- Passes torque from a joint's shaft into one cheek of a forked leg link and closes the joint's side. There are two on each joint, 1,200 a year.
- Datum: the bearing's outer face, on the pivot axis; outward is plus, mm.
- Shaft: end at −0.2 or +0.1, with a slot 3.05 wide and 3 deep and an M2 thread for a countersunk M2 x 8 screw.
- Bearing: bore 6, inner ring 7.2 across. The outer ring stands still and must not be touched.
- Fork cheek: nylon, from +0.4 to +2.0, radius 8.75. Its hole can be broached to any profile.
- Torque: 0.65 N m at peak, reversing, with very little play.
- It must not go together at a wrong angle between fork and shaft.
- The leg may reach 4 beyond the datum. Further out, a front leg swung fully forward strikes the body.
- Dust; taken apart for repair, so no glue.

The torque comes out of a small metal slot and goes into soft nylon, so the cap starts narrow and grows. A tongue 3 mm wide fits the slot with 0.05 mm of room and also centres in the bearing's bore. A 7.2 mm shoulder stays off the outer ring.

Inside the cheek the cap is 12 mm across, with eight round scallops that key into the broached hole. At 0.65 N m they press on the nylon with about 9 MPa, a fifth of what the tongue itself would cause. The scallops sit in two groups of four with a wide land between, so the cap enters only in line with the shaft's slot.

A 14 mm head covers the hole. The screw is sunk in it, so the cap ends at most 3.3 mm out, with a rounded edge.

It is 7075, turned and milled, then anodised. The back is finished while a stub holds the piece, and the front after the stub is faced off.

CAD program (build123d, mm):

```python
"""Pivot cap. Takes the torque from the shaft's slot into the fork's spline.

z = 0 is the cap's shoulder, and outward is plus. The shoulder lies on the bearing's outer face,
or 0.1 outside it where the shaft ends at +0.1.
"""

import math
from build123d import *

HUB_HALF = 7.3
BORE = 6
FLANGE_T = 0.6
RING_D = 7.2
YOKE_HALF = 6.9
BEARING_FACE = YOKE_HALF + FLANGE_T
FORK_GAP = 0.6
CHEEK_HALF = 9.5
CAP_D, CAP_HALF, CAP_RECESS = 14, 10.7, (6, 0.9)
SPLINE_OD = 12
SCALLOP_D = 3
SCALLOP_AT = 6.2
SCALLOP_PITCH = 36
SCALLOPS = 4
TONGUE_W = 3
TONGUE_L = 2.1
M2_CLEAR = 2.2
UP = (Align.CENTER, Align.CENTER, Align.MIN)


def sin(degrees):
    return math.sin(math.radians(degrees))


def cos(degrees):
    return math.cos(math.radians(degrees))


SCALLOP_ANGLES = [half + SCALLOP_PITCH * (k - (SCALLOPS - 1) / 2) for half in (0, 180) for k in range(SCALLOPS)]
SCALLOP_PLACES = [(SCALLOP_AT * cos(a), SCALLOP_AT * sin(a)) for a in SCALLOP_ANGLES]
CAP_BOSS, CAP_UNDER, CAP_TOP = HUB_HALF + FORK_GAP - BEARING_FACE, CHEEK_HALF - BEARING_FACE, CAP_HALF - BEARING_FACE
CAP_SINK_D, CAP_EDGE_R, CAP_PILOT_D, CAP_LEAD_IN, TONGUE_LEAD_IN = 4.5, 0.6, BORE - 0.03, 0.3, 0.2

floor = CAP_TOP - CAP_RECESS[1]
with BuildPart() as cap:
    with BuildSketch():  # tongue, which also centres the cap in the bearing
        Circle(CAP_PILOT_D / 2)
        Rectangle(TONGUE_W, CAP_D, mode=Mode.INTERSECT)
    extrude(amount=-TONGUE_L)
    chamfer(cap.edges().group_by(Axis.Z)[0], TONGUE_LEAD_IN)
    Cylinder(RING_D / 2, CAP_BOSS, align=UP)  # shoulder, no wider than the inner ring
    with BuildSketch(Plane.XZ):
        Polygon((0, CAP_BOSS), (SPLINE_OD / 2 - CAP_LEAD_IN, CAP_BOSS), (SPLINE_OD / 2, CAP_BOSS + CAP_LEAD_IN), (SPLINE_OD / 2, CAP_UNDER), (0, CAP_UNDER), align=None)
    revolve(axis=Axis.Z)
    with Locations(*SCALLOP_PLACES):
        Cylinder(SCALLOP_D / 2, CAP_UNDER, align=UP, mode=Mode.SUBTRACT)
    with Locations((0, 0, CAP_UNDER)):
        Cylinder(CAP_D / 2, CAP_TOP - CAP_UNDER, align=UP)
    fillet(cap.edges().sort_by(Axis.Z)[-1], CAP_EDGE_R)
    with Locations((0, 0, floor)):
        Cylinder(CAP_RECESS[0] / 2, CAP_RECESS[1], align=UP, mode=Mode.SUBTRACT)
        CounterSinkHole(M2_CLEAR / 2, CAP_SINK_D / 2, counter_sink_angle=90)

result = cap.part
```
